Each jet of an outdoor propane burner needs a part that meters its gas and holds up its mixing tube. Take the tube's lower end as z = 0.

- Above: a tube of 14.3 mm outside and 11.1 mm bore, tapped M12x1 for 9 mm, screwed on by hand down to a face. Air enters it by four 5.5 mm holes centred at z = 17.5.
- Below: an iron seat 17 mm across, tapped M10x1 through 11 mm into the gas chamber. It may lie up to 5 mm under the tube's end.
- Heat: at least 1.25 kW at 13.5 kPa and 0.58 kW at 2.74 kPa, on propane.
- Soup that enters the air holes must not reach the gas outlet.
- The part must be held still by a spanner while the tube is turned.
- A pan may push the jet sideways with 100 N at z = 56.5.
- Gas-tight at 150 kPa.

Quantity: 240,000 a year.

The orifice comes first. At 13.5 kPa propane leaves at 120 m/s; with a discharge factor of 0.82 and 93 MJ/m³, a 0.45 mm hole gives 1.46 kW. At 2.74 kPa it gives 0.66 kW. Its land is about 1.3 mm, three diameters, because a 4 mm bore is drilled up to it from the gas side.

The tip reaches z = 16. The air holes' lower edge is at 14.75, so spills run out before they cover the orifice.

Free-cutting brass C360 in hexagon bar lets one bar give the spanner flats and both threads by turning. The hexagon is 14.3 mm, flush with the tube, and 2 mm thick. Its underside bears on the iron seat. The M10 thread is parallel and the faces are bare metal, which can't be trusted to hold gas at 150 kPa, so the thread is coated with a gas jointing cement good to 350 °C before it is tightened.

The weakest place is the relief above the M10 thread, 8.6 mm over the 4 mm bore. The pan's push gives 100 MPa there, and tightening to 10 N m adds 110 MPa. Half-hard bar, which yields near 300 MPa, carries both.

CAD program (FreeCAD, mm):

```python
"""Nozzle. Here z = 0 is the hexagon's underside, on the iron seat; the tube's lower end is at z = 2."""

import math

import FreeCAD as App
import Part
from FreeCAD import Vector

nozzle_af, nozzle_hex_h = 14.3, 2  # flush with the tube, so that a 9/16 inch spanner holds it while the tube is turned
foot_m = 10
foot_l = 10
tube_m = 12
shank_l = 7
jet_relief = 1.1
jet_chamfer = 0.7
tip_d, tip_h, tip_cone, nozzle_bore, orifice_d, orifice_l = 8, 18, 1.5, 4, 0.45, 1.2  # spills drain by the air holes below the tip
drill_point = 0.3  # length of a 118 degree point, in diameters

foot, top, c = foot_m / 2, tube_m / 2, jet_chamfer
thread_top, apex = nozzle_hex_h + shank_l, tip_h - orifice_l


def turned(profile):
    """Solid of revolution about Z from a closed profile of (radius, z) points."""
    points = [Vector(r, 0, z) for r, z in profile]
    face = Part.Face(Part.makePolygon(points + points[:1]))
    return face.revolve(Vector(0, 0, 0), Vector(0, 0, 1), 360)


body = turned([
    (0, -foot_l), (foot - c, -foot_l), (foot, c - foot_l), (foot, -jet_relief), (foot - c, -jet_relief), (foot - c, 0),
    (top - c, nozzle_hex_h), (top - c, nozzle_hex_h + jet_relief), (top, nozzle_hex_h + jet_relief), (top, thread_top - c), (top - c, thread_top),
    (tip_d / 2, thread_top), (tip_d / 2, tip_h - tip_cone), (tip_d / 2 - tip_cone, tip_h), (0, tip_h),
])
bore = turned([(0, -foot_l), (nozzle_bore / 2, -foot_l), (nozzle_bore / 2, apex - drill_point * nozzle_bore), (0, apex)])
orifice = Part.makeCylinder(orifice_d / 2, tip_h)

hex_r = nozzle_af / 2 / math.cos(math.pi / 6)
corners = [Vector(hex_r * math.cos(i * math.pi / 3), hex_r * math.sin(i * math.pi / 3), 0) for i in range(6)]
hexagon = Part.Face(Part.makePolygon(corners + corners[:1])).extrude(Vector(0, 0, nozzle_hex_h))

nozzle = hexagon.fuse(body).cut(bore).cut(orifice)

result = nozzle
Part.show(result)
```
